Two thrust bearings stand out of an end plate and need clamping. All distances are from that plate's outer face and the shaft's axis.

The pair is 40 outside and stands 6.5 proud. Matched pairs may come up to 0.5 narrower. The shaft pushes outward on them with 2,300 N, or 3,000 N at stall. The plate has four M5 threads on 40 x 35. A 30 x 4 shaft seal must be held just outside the bearings, running on a 22 mm sleeve. A rotating lock nut begins at 14.5.

The customer's motor bell has a 66 mm bore that has to be centred on the shaft here. The slide's bed lies 30 below the axis and reaches out past the plate, with plastic caps to 5 mm. We build 30 a year, for a dry and slightly dusty hall.

Clamping only works if the cover touches the bearings and not the plate. Its recess is 5.7 deep over 6.5 of bearing, which leaves a gap of 0.8, and still 0.3 with the narrowest pair. Four M5 screws at 4 N m give about 4 / (0.2 x 0.005) = 4 kN each, 16 kN in all, against 3.0 kN at stall.

The 40 mm recess centres the cover on the outer bearing, and the 66 mm rim then centres the motor bell. A full disc would reach 33 below the axis and foul the bed at 30, so it has flats 48 apart. The round ends remain as pilot.

Behind the recess comes a 30 mm seat for the seal, then a 26 mm hole. At 13 thick, the cover ends 0.7 short of the lock nut. It is milled from 6061-T6 flat bar, with pilot, recess and seal seat in one set-up so that they run true, and anodised.

The model, in FreeCAD:

```python
"""Bearing cover. Centred on the outer bearing, which it clamps; its round ends are the pilot of the customer's motor bell.

The open face lies on z = 0, which is 0.8 outside the end plate's outer face. Outward is -z, and y is up.
"""

import math
import FreeCAD as App
import Part
from FreeCAD import Vector

EDGE = 0.5  # chamfer on plates and at the mouths of holes
CLEARANCE = {5: 5.5, 6: 6.6, 8: 9}  # ISO 273 medium
PLATE_T = 25
OPENING_D = 30
POCKET_DEPTH = 3
DRIVE_LIP = 4.5  # the end plate's shoulder behind the bearings
DRIVE_SEAT = PLATE_T - POCKET_DEPTH - DRIVE_LIP
FIXED_D = 40
FIXED_B = 12
SEAL_B = 4
COVER_D, COVER_FLATS, COVER_T, COVER_BORE = 66, 48, 13, 26
COVER_PITCH = (40, 35)
COVER_GAP = 0.8  # the cover bears on the outer rings, not on the plate, even with the narrowest matched pair (ISO 492)
COVER_RECESS = 2 * FIXED_B - DRIVE_SEAT - COVER_GAP
COVER_SEAL_SEAT = COVER_RECESS + SEAL_B + 0.5


def corners(pitch, about=(0, 0)):
    return [(about[0] + i * pitch[0] / 2, about[1] + j * pitch[1] / 2) for i, j in ((-1, -1), (1, -1), (1, 1), (-1, 1))]


COVER_HOLES = corners(COVER_PITCH)


def stepped_hole(*steps):
    """A hole down from z = 0 in steps of (diameter, depth), with a chamfered mouth."""
    mouth = steps[0][0] / 2
    hole = Part.makeCone(mouth, mouth + EDGE, EDGE, Vector(0, 0, -EDGE))
    top = EDGE
    for diameter, depth in steps:
        hole = hole.fuse(Part.makeCylinder(diameter / 2, depth - top, Vector(0, 0, -depth)))
        top = depth
    return hole.removeSplitter()


def slab(outline, thickness):
    """A plate up from its outline with the rims of both faces chamfered."""
    plate = outline.extrude(Vector(0, 0, thickness))
    rims = [e for e in plate.Edges if abs(e.Vertexes[0].Z - e.Vertexes[-1].Z) < 1e-6]
    return plate.makeChamfer(EDGE, rims)


def cover_outline(z):
    r, y = COVER_D / 2, COVER_FLATS / 2
    x = math.sqrt(r**2 - y**2)
    return Part.Face(Part.Wire([
        Part.LineSegment(Vector(-x, -y, z), Vector(x, -y, z)).toShape(),
        Part.Arc(Vector(x, -y, z), Vector(r, 0, z), Vector(x, y, z)).toShape(),
        Part.LineSegment(Vector(x, y, z), Vector(-x, y, z)).toShape(),
        Part.Arc(Vector(-x, y, z), Vector(-r, 0, z), Vector(-x, -y, z)).toShape(),
    ]))


cover = slab(cover_outline(-COVER_T), COVER_T)
cover = cover.cut(stepped_hole((FIXED_D, COVER_RECESS), (COVER_BORE, COVER_T)))
seal_seat = stepped_hole((OPENING_D, COVER_SEAL_SEAT - COVER_RECESS))
cover = cover.cut(seal_seat.translated(Vector(0, 0, -COVER_RECESS)))
for x, y in COVER_HOLES:
    cover = cover.cut(Part.makeCylinder(CLEARANCE[5] / 2, COVER_T, Vector(x, y, -COVER_T)))

result = cover.removeSplitter()
Part.show(result)
```
